Liquid spilled over the centrifuge can drip into the case, where the mains supply board hangs with its parts downward. Design a roof that keeps drips off the solder side on top and leads them past the edges.

Datum is the centre of the solder side, with z pointing down. The board measures 42 mm in x and 92 mm in y and is 1.6 mm thick. Its two corners at +x are cut off by 14 mm. Screws of 2.9 mm come up through it at (−16, 26), (−16, −28), (8, 32) and (8, −34), into case posts 5.8 mm across that end at z = −3.7.

Round the board's outline, neighbours leave 1.9 mm at the tightest point. Other screw heads hang down to z = −5.4.

The board carries up to 240 V and there is no earth. Air is at 4 to 45 °C, with condensation. Quantity: 30,000 a year.

I make the roof a shallow tray turned upside down over the board. Its skirt reaches 1 mm below the board's underside, so drips fall off below the edge and not onto it.

Width is tight. A 0.4 mm gap to the board and a 1.2 mm wall take 1.6 of the 1.9 mm available, and the skirt follows the cut corners. The roof is 1.2 mm thick too. Its top is 3.7 mm above the solder side, against the case posts and 1.7 mm under the other screw heads, which leaves 2.5 mm above the board for solder tails.

Four pillars, 5.8 mm across at the board, fill that height round the screws. The board's own screws thus clamp the shield, and the force runs straight from board to post without bending the roof. The posts also cover the 3.3 mm holes against drips.

Flame-retardant ABS insulates and suits a part next to mains. It is injection moulded in a plain two-plate mould, with 1° of draft on skirt and pillars.

CAD program (build123d, mm):

```python
"""Board shield. A roof over the board's solder side, which leads drips past its edges; in the board's coordinates."""

from build123d import *

BOSS_D = 5.8
CLEAR_D = 3.3
BOARD, BOARD_AT, BOARD_Z, BOARD_CORNER = (42, 92, 1.6), (-44.5, 1), 37.5, 14
BOARD_SCREWS = [(x, side * y) for x, y in ((-28.5, 27), (-52.5, 33)) for side in (-1, 1)]
SHIELD_Z, SHIELD_WALL = BOARD_Z + 3.7, 1.2


def on_board(x, y):
    """A place in the product, in the board's coordinates: it hangs with its parts downward."""
    return BOARD_AT[0] - x, y - BOARD_AT[1]


def board_section(grow):
    with BuildSketch() as s:
        Rectangle(BOARD[0] + 2 * grow, BOARD[1] + 2 * grow)
        chamfer(s.vertices().group_by(Axis.X)[-1], BOARD_CORNER + 0.6 * grow)
    return s.sketch


top, screws = BOARD_Z - SHIELD_Z, [on_board(*at) for at in BOARD_SCREWS]
with BuildPart() as p:
    with BuildSketch(Plane.XY.offset(BOARD[2] + 1)):
        add(board_section(0.4 + SHIELD_WALL))
    extrude(amount=top - BOARD[2] - 1, taper=1)
    with BuildSketch(Plane.XY.offset(BOARD[2] + 1)):
        add(board_section(0.4))
    extrude(amount=top + SHIELD_WALL - BOARD[2] - 1, taper=1, mode=Mode.SUBTRACT)
    with BuildSketch(), Locations(*screws):
        Circle(BOSS_D / 2)
    extrude(amount=top + SHIELD_WALL, taper=-1)
    with Locations(*screws):
        Hole(CLEAR_D / 2, -top)

result = p.part
```
